An electronics tray has to stand above the chain drive of a mobile robot, and four of these carry it. That makes 600 a year.

The robot's floor is a 4 mm plate, and the tray's underside lies 121 above its top. An M6 screw comes up through the floor, and another comes down through the tray, both on the same axis. A frame web stands 13 from that axis.

Loaded, the tray weighs about 6 kg. Allow for jolts of 3 g sideways when the robot runs over a sill. The inside of the robot is dry.

Each pillar is a round post, 121 long, with a blind M6 thread in each end. The threads are 14 deep, so the fitter can put in each screw alone, first from below and then from above.

A diameter of 14 leaves 4 mm of wall round the thread and 6 mm to the frame web. In a 3 g jolt each pillar takes 6 x 30 / 4 = 45 N at its top. That is 5.4 N m at the foot, or 21 MPa on the threaded section, far below what 6061-T6 takes. Strength would allow a thinner post, but the thread and a broad foot would not.

Aluminium bright bar comes in this diameter, so the outside stays as bought. The lathe faces both ends to length, breaks the edges by 0.5 and taps them. Equal length matters most, since four posts share one flat tray.

CAD program (CadQuery, mm):

```python
"""Tray pillar."""

import cadquery as cq

FLOOR_Z, FLOOR_T = 30, 4
FLOOR_TOP = FLOOR_Z + FLOOR_T
TRAY_Z = 155
PILLAR_D = 14
THREAD_PITCH = {3: 0.5, 4: 0.7, 5: 0.8, 6: 1, 8: 1.25}
BLIND = 14


def tapped(face, d, deep):
    """A blind thread at the centre of an end face, with its core hole three pitches deeper."""
    pitch = THREAD_PITCH[d]
    return face.workplane().cboreHole(round(d - pitch, 1), d, deep, depth=deep + 3 * pitch)


top = TRAY_Z
upper_thread = 6
upper_edge = 0.5

post = (
    cq.Workplane("XY")
    .circle(PILLAR_D / 2)
    .extrude(top - FLOOR_TOP)
    .faces("<Z").edges().chamfer(0.5)
    .faces(">Z").edges().chamfer(upper_edge)
)
post = tapped(post.faces("<Z"), 6, BLIND)
if upper_thread:
    post = tapped(post.faces(">Z"), upper_thread, BLIND)

result = post
```
